Inside a serving robot a single upright steel tube carries the arms, tray and head. This part joins the tube's lower end to the deck.

From the tube's axis:
- The tube is 50.8 mm square with 2 mm walls, mild steel, and is closed at its top. It is joined for good.
- The deck is 4.76 mm aluminium with four 9 mm holes on a 120 mm square. The joint there must come apart.
- Cable openings in the deck leave a free area 190 mm square.
- The worst load is 150 N m, forward, when a guest leans on the tray.
- Tube and foot are coated together, and nothing may be trapped inside.

We build 60 robots a year, for dry indoor use.

A flat plate is enough: S235, so that it welds to the tube, laser-cut to 150 mm square with its corners rounded to 12 mm. That leaves 15 mm from each bolt's middle to the edge and stays well inside the free area.

The moment pulls on two bolts: 150 N m / 0.12 m / 2 = 625 N each. They bend the plate along the tube's wall, 34.6 mm away. That is 43 N m on a section 150 mm wide and 6.35 mm thick, or 43 MPa. The thickness is more than strength needs, and it spreads the load over the softer deck.

Four 9 mm holes take M8 bolts. A 20 mm hole in the middle opens into the tube, so gas can leave during welding and liquids can drain. The paint goes on after welding.

The model, in build123d:

```python
"""Spine foot."""

from build123d import *

SLAB = 6.35
CLEAR = {3: 3.4, 4: 4.5, 5: 5.5, 6: 6.6, 8: 9, 10: 10.5}
FOOT = 150
FOOT_BOLTS = 120
LOOM_HOLE = 20
SIDES = (1, -1)


def grid(a, b):
    return [(i * a / 2, j * b / 2) for i in SIDES for j in SIDES]


def bore(part, d, places, depth=None, mode=Mode.SUBTRACT):
    """Holes along z at those places: through the piece, or down to a depth."""
    tool = Solid.make_cylinder(d / 2, depth or 400, Plane.XY.offset(-(depth or 200)))
    part._add_to_context(*[(p if isinstance(p, Location) else Pos(*p)) * tool for p in places], mode=mode)


with BuildPart() as foot:
    with BuildSketch():
        RectangleRounded(FOOT, FOOT, 12)
    extrude(amount=SLAB)
    bore(foot, CLEAR[8], grid(FOOT_BOLTS, FOOT_BOLTS))
    bore(foot, LOOM_HOLE, [(0, 0)])  # vents the tube

result = foot.part
```
